Wind a ring coil for the magnet that carries a pump rotor's weight. It lies in a groove in a steel ring, from radius 19 to radius 30 and 9.5 mm deep. The groove's open side faces a disc that spins 0.4 mm away, so nothing may stand proud. Both leads go out through a 5 mm hole in the groove's floor at radius 24.5. The controller gives up to 3 A, at which we need at least 550 ampere-turns; holding the rotor takes about 1.1 A all day. The steel is at up to 80 °C, and cooling is only through it. Two per pump, 800 a year.

With 3 A available, 200 turns give 600 ampere-turns. The coil fills the groove as far as insulation allows: 38.4 mm inside, 59.6 mm outside and 9.2 mm high. That leaves 0.2 mm to each wall, and 0.3 mm in depth keeps the winding below the pole faces, away from the disc.

The section of 10.6 × 9.2 mm takes 0.56 mm copper wire, 0.61 mm over its enamel, in 16 neat layers of 13 and 12 turns alternately. These take at most 9.8 mm of the width and 7.9 mm of the height. The 1.3 mm left at the groove's floor is for the wire's two ends, which must cross the winding to reach the hole. With 0.63 mm wire, 13 turns and a crossing end would take 9.5 mm, the groove's whole depth. Copper fills 51% of the section. At 1.1 A the density is 4.5 A/mm². The wire is about 30 m long and 2.6 Ω warm, so it makes 3.1 W, which the surrounding steel carries away.

The coil is impregnated after winding, which locks the turns and fills the air gaps between them that would hold the heat in. It is then glued into the groove with vacuum epoxy, which must fill the 0.2 mm at the walls and the room round the wire's ends. Without it the heat has no sure way to the steel, and the coil above the disc could drop onto it.

The model, in CadQuery:

```python
"""Axial coil."""

import cadquery as cq

AXIAL_IN = 19
AXIAL_OUT = 30
AXIAL_H = 9.5
COIL_SINK = 0.3

result = (
    cq.Workplane("XY")
    .circle(AXIAL_OUT - 0.2)
    .circle(AXIAL_IN + 0.2)
    .extrude(AXIAL_H - COIL_SINK)
)
```
